Two axes of a robot need a shaft that takes a servo motor's torque into a reducer, so 2,000 are made a year. All positions count from the motor's mounting face. The motor's shaft is 32 mm across and 58 long, with a 10 mm wide key from 22 to 54 mm, standing 3 mm proud. The reducer's socket has an internal spline of module 1.25 with 19 teeth and a pressure angle of 20 degrees, from 113 to 148 mm. Between them, from 86 to 102 mm, is a cast wall with a 32 mm hole and a lip seal for a 28 mm shaft, which runs at 94 to 101 mm; grease lies beyond it. The shaft is fixed to the motor first and then pushed through wall and seal. It turns at 3,000 rpm and carries up to 63 N m.

Everything that passes the wall must be smaller than the seal's 28 mm land, and that sets the order of diameters. The spline's tips measure 26.25 mm, and a short cone leads up to the land, so the lip is not cut when the shaft is pushed in.

I turn it from 42CrMo4, hob the spline, harden it, and then grind the land and the motor's bore, since hardening distorts the bore by more than its fit allows. The hob runs out in a groove of 20 mm diameter, the weakest section: 16 x 63,000/(π x 20³) = 40 MPa of shear.

The socket for the motor is 46 mm outside and ends at 66 mm, well before the wall. Its bore is 53 mm deep from its mouth at 6 mm, so it clears the motor's face and leaves 1 mm beyond the shaft's tip. Over the keyway 3.7 mm of wall remain, and 3.1 mm at its corners. The keyway ends at 55 mm in a recess of 40 mm diameter, which goes on to the bore's floor at 59 mm. Without it the keyway would stop dead in solid steel, where a slotting tool has no room to run out. The recess just clears the keyway's corners, which lie on a circle of 39.9 mm, and leaves 3 mm of wall. The bore is 0.02 mm tight and goes on warm, which spares the motor's bearings any pressing force. The spline, from 117 to 145 mm, stays free to slide in the reducer.

CAD program (CadQuery, mm):

```python
"""Main input shaft."""

import math
import cadquery as cq

FIRM = 0.02
KEYS = {32: (10, 8, 5)}  # width, height, depth in the shaft: DIN 6885
MOTOR_SHAFT_D = 32  # IEC 60072 flange FF215
MAIN_GAP = 110
INPUT_D = 28
EDGE = 0.5  # lead-in chamfer on each square outside corner

SPLINE_MODULE, SPLINE_TEETH, SPLINE_L, SPLINE_PLAY = 1.25, 19, 28, 0.05
SPLINE_D = SPLINE_MODULE * (SPLINE_TEETH + 2)
KEYWAY_START, KEYWAY_END = 6, 55


def polar(r, angle):
    return r * math.cos(math.radians(angle)), r * math.sin(math.radians(angle))


def keyway_reach(d):
    _, height, depth = KEYS[d]
    return d / 2 + height - depth + 0.3


def tooth_flank(module, teeth, backlash):
    """An involute flank of 20 degrees at root, middle and tip, as (radius, half the tooth's angle in degrees)."""
    pitch_r = module * teeth / 2
    base_r, root_r, tip_r = pitch_r * math.cos(math.radians(20)), pitch_r - 1.25 * module, pitch_r + module
    unrolled = lambda r: math.tan(math.acos(min(base_r / r, 1))) - math.acos(min(base_r / r, 1))
    radii = [root_r, (root_r + tip_r) / 2, tip_r]
    return [(r, math.degrees((math.pi * module / 2 - backlash) / (2 * pitch_r) + unrolled(pitch_r) - unrolled(r))) for r in radii]


def toothed(plane, module, teeth, backlash, grown=0):
    """The outline of a gear or spline, each flank an arc from root to tip."""
    flank = [(r + grown, a) for r, a in tooth_flank(module, teeth, backlash)]
    sketch = plane.moveTo(*polar(flank[0][0], -flank[0][1]))
    for k in range(teeth):
        middle = 360 * k / teeth
        rising = [polar(r, middle - a) for r, a in flank]
        falling = [polar(r, middle + a) for r, a in flank]
        if k:
            sketch = sketch.lineTo(*rising[0])
        sketch = (
            sketch.threePointArc(rising[1], rising[2])
            .lineTo(*falling[2])
            .threePointArc(falling[1], falling[0])
        )
    return sketch.close()


gap = MAIN_GAP
end = gap + 7 + SPLINE_L
bore_r = (MOTOR_SHAFT_D - FIRM) / 2

# From the motor's face: socket, seal land, run-out for the hob, spline.
shaft = (
    cq.Workplane("XZ")
    .polyline([
        (bore_r + EDGE, 6),
        (23 - EDGE, 6),
        (23, 6 + EDGE),
        (23, 66 - EDGE),
        (23 - EDGE, 66),
        (INPUT_D / 2, 66),
        (INPUT_D / 2, gap - 6),
        (SPLINE_D / 2, gap - 4),
        (10, gap - 4),
        (10, gap + 7),
        (SPLINE_D / 2, gap + 7),
        (SPLINE_D / 2, end - EDGE),
        (SPLINE_D / 2 - EDGE, end),
        (0, end),
        (0, 59),
        (20, 59),  # the keyway's slotting tool runs out here
        (20, KEYWAY_END),
        (bore_r, KEYWAY_END),
        (bore_r, 6 + EDGE),
    ])
    .close()
    .revolve(360, (0, 0, 0), (0, 1, 0))
)

# Keyway on the +x side of the bore
keyway = cq.Workplane("XY", origin=(0, 0, KEYWAY_START)).box(
    keyway_reach(MOTOR_SHAFT_D), KEYS[MOTOR_SHAFT_D][0], KEYWAY_END - KEYWAY_START, centered=(False, True, False)
)
shaft = shaft.cut(keyway)

# Spline hobbed about z, with a tooth on the +x side
spline_plane = cq.Workplane("XY", origin=(0, 0, gap + 7))
teeth = toothed(spline_plane, SPLINE_MODULE, SPLINE_TEETH, SPLINE_PLAY, 0.02).extrude(SPLINE_L)
gaps = spline_plane.circle(SPLINE_MODULE * (SPLINE_TEETH / 2 + 2)).extrude(SPLINE_L).cut(teeth)
shaft = shaft.cut(gaps)

result = shaft
```
